Two parallel shafts in a robot's wrist are each driven 1:1 by a spur gear beside them. The same driven gear should fit both; one of them gets a spacer behind it. Datum: the shoulder that the gear is clamped against, distances toward the shaft's end, in mm.

- Shaft 15 in diameter, ending at 22, with a 5 x 5 key that stands 2 proud and is 18 long.
- An M5 screw in the shaft's end, with a 20 mm washer, clamps the gear.
- Driving gear: module 1.25, 33 teeth, 20°, no shift, from 10.5 to 22.5. Centre distance 41.25.
- Round the shaft lies a plate with a 29 mm hole, up to 4.3. Screw heads on it, 22.5 from the axis, reach 9.3.
- Torque up to 25 N m both ways, up to 1,000 rpm, in oil.
- 2,400 gears a year.

With a 1:1 ratio the gear repeats its driver's teeth: 33 of module 1.25, over 12 mm of width. At 25 N m they carry 1.2 kN, reversing, so they are hobbed in 16MnCr5 and case hardened. They are cut 0.05 module thin because the flanks are not ground afterwards; the bore is.

The screw heads decide the side view. The teeth, 43.75 mm across, would run over them, so they start at 10.5 mm and pass with 1.2 mm to spare. A 27 mm hub bridges the distance to the shoulder through the plate's 29 mm hole.

The gear is 22.5 mm long, 0.5 mm more than the shaft behind it. The washer therefore clamps the gear and never the shaft's end.

The key takes the torque: 25 N m at 7.5 mm is 3.3 kN, or about 130 MPa on its straight flank of 13 x 2 mm. More than 3 mm of hub remains over the broached keyway.

The model, in build123d:

```python
"""Offset gear. z = 0 is the toothed end, under the washer; the shoulder that the brief measures from is at z = 22.5."""

import math
from typing import NamedTuple
from build123d import *

Z = Vector(0, 0, 1)
CUT = Mode.SUBTRACT
LEAD = 0.5
BACKLASH = 0.05  # off each tooth, in modules: room for the quench, since the flanks are not ground after it. Bores and journals are ground true to the teeth


class Gear(NamedTuple):
    module: float
    teeth: int
    shift: float = 0
    backlash: float = BACKLASH

    @property
    def radius(self):
        return self.module * self.teeth / 2

    @property
    def tip(self):
        return self.module * (self.teeth + 2 + 2 * self.shift)


class Turned(NamedTuple):
    """Steps (diameter, z of the step's end) from z = 0, outside and inside. cones: the outer steps that taper from the diameter before."""
    outer: list
    bore: list = []
    cones: tuple = ()


class Key(NamedTuple):
    """DIN 6885 A: width, height, length, depth in the shaft; the shaft, and the key's middle along it."""
    width: float
    height: float
    length: float
    sunk: float
    shaft: float
    z: float


def polar(r, angle):
    return r * math.cos(math.radians(angle)), r * math.sin(math.radians(angle))


def oblong(w, h, r=0, x=0, y=0):
    return [(x + a * w / 2, y + b * h / 2, r) for a, b in ((1, -1), (1, 1), (-1, 1), (-1, -1))]


def shifted(corners, inset):
    """The corners of an outline that lies further in by inset."""
    way = math.copysign(1, sum(a[0] * b[1] - b[0] * a[1] for a, b in zip(corners, [*corners[1:], corners[0]])))
    out = []
    for before, here, after in zip([corners[-1], *corners], corners, [*corners[1:], corners[0]]):
        p = Vector(*here[:2])
        u, v = (p - Vector(*before[:2])).normalized(), (Vector(*after[:2]) - p).normalized()
        p += Z.cross(u + v) * (way * inset / (1 + u.dot(v)))
        r = here[2] if len(here) > 2 else 0
        out.append((p.X, p.Y, r and max(r - inset * math.copysign(1, way * u.cross(v).Z), 1)))
    return out


WRIST_GEAR = Gear(1.25, 33)
FACE_WIDTH = 12
OFFSET_KEY = Key(5, 5, 18, 3, 15, 11)
OFFSET_GEAR = Turned([(WRIST_GEAR.tip, FACE_WIDTH), (27, 22.5)], [(15, 22.5)])


def arcs(corners):
    """Start, middle and end of the round at each corner; a round that would not fit between its neighbours is made smaller."""
    out = []
    for before, here, after in zip([corners[-1], *corners], corners, [*corners[1:], corners[0]]):
        p = Vector(*here[:2])
        u, v = Vector(*before[:2]) - p, Vector(*after[:2]) - p
        half = math.radians(u.get_angle(v)) / 2
        share = [0.48 if len(q) > 2 and q[2] else 0.9 for q in (before, after)]
        reach = min((here[2] if len(here) > 2 else 0) / math.tan(half), share[0] * u.length, share[1] * v.length)
        u, v = u.normalized(), v.normalized()
        out.append((p + u * reach, p + (u + v).normalized() * (reach * math.tan(half) * (1 / math.sin(half) - 1)), p + v * reach) if reach > 1e-4 else (p, p, p))
    return out


def outline(corners, place=Location(), z=0, inset=0):
    """A face within corners (x, y, radius), at height z of a frame."""
    rounds, edges = arcs(shifted(corners, inset) if inset else corners), []
    for (a, middle, b), after in zip(rounds, [*rounds[1:], rounds[0]]):
        edges += [Edge.make_three_point_arc(a, middle, b)] if (a - b).length else []
        edges.append(Edge.make_line(b, after[0]))
    return Face(Wire(edges)).moved(place * Pos(0, 0, z))


def block(corners, low, high, place=Location(), mode=Mode.ADD):
    extrude(outline(corners, place, low), high - low, Plane(place).z_dir, mode=mode)


def spun(profile, place=Location(), mode=Mode.ADD):
    """Revolves a profile (r, z, radius) about a frame's z."""
    revolve(outline(profile, place * Rot(90, 0, 0)), Axis(place.position, Plane(place).z_dir), mode=mode)


def stepped(steps, inside=False, start=0, cones=()):
    """The line (r, z) of a turned face, with a lead-in at each edge that stands out."""
    line, way = [], -1 if inside else 1
    for k, (d, end) in enumerate(steps):
        begin = steps[k - 1][1] if k else start
        for z, ahead, other in ((begin, 1, k - 1), (end, -1, k + 1))[k in cones :]:
            drop = 0 if k < other in cones else way * (d - steps[other][0]) / 2 if 0 <= other < len(steps) else d
            lead = min(drop if drop < LEAD + 0.15 else LEAD, (end - begin) / 3)
            line += [(d / 2 - way * lead, z), (d / 2, z + ahead * lead)][::ahead] if lead > 0.1 else [(d / 2, z)]
    return [p for p, q in zip(line, [*line[1:], None]) if q is None or math.dist(p, q) > 1e-6]


def turn(piece):
    inner = stepped(piece.bore, True)[::-1] if piece.bore else [(0, piece.outer[-1][1]), (0, 0)]
    spun([*stepped(piece.outer, cones=piece.cones), *inner])


def tooth(gear):
    """Radius and half angle along the flank of an involute tooth, from root to tip."""
    pressure = math.radians(20)
    base, root = gear.radius * math.cos(pressure), gear.tip / 2 - 2.25 * gear.module
    involute = lambda r: math.tan(a := math.acos(min(base / r, 1))) - a
    half = (math.pi / 2 + 2 * gear.shift * math.tan(pressure) - gear.backlash) / gear.teeth + involute(gear.radius)
    start = max(base, root)
    return [(r, math.degrees(half - involute(r))) for r in (root, start, (start + gear.tip / 2) / 2, gear.tip / 2 + 0.01)]


def tooth_outline(gear):
    flank, edges = tooth(gear), []
    for k in range(gear.teeth):
        angle = 360 * k / gear.teeth
        left, right = ([Vector(*polar(r, angle + side * a)) for r, a in flank] for side in (-1, 1))
        edges += [Edge.make_three_point_arc(*left[1:]), Edge.make_three_point_arc(left[3], polar(flank[3][0], angle), right[3]), Edge.make_three_point_arc(*right[:0:-1])]
        edges += [Edge.make_line(*left[:2]), Edge.make_line(*right[1::-1])] if flank[1][0] > flank[0][0] else []
        edges.append(Edge.make_line(right[0], polar(flank[0][0], angle + 360 / gear.teeth - flank[0][1])))
    return Wire(edges)


def hob(gear, low, high):
    gaps = Face(Wire.make_circle(gear.tip / 2 + 2), [tooth_outline(gear)]).moved(Pos(0, 0, low))
    extrude(gaps, high - low, Z, mode=CUT)


def keyway_top(key):
    return key.shaft / 2 - key.sunk + key.height + 0.3


def keyway(key, low, high):
    block(oblong(keyway_top(key), key.width, 0, keyway_top(key) / 2), low, high, mode=CUT)


piece = OFFSET_GEAR
gear = WRIST_GEAR
key = OFFSET_KEY

with BuildPart() as part:
    turn(piece)
    hob(gear, 0, piece.outer[0][1])
    keyway(key, 0, piece.outer[-1][1])

result = part.part
```
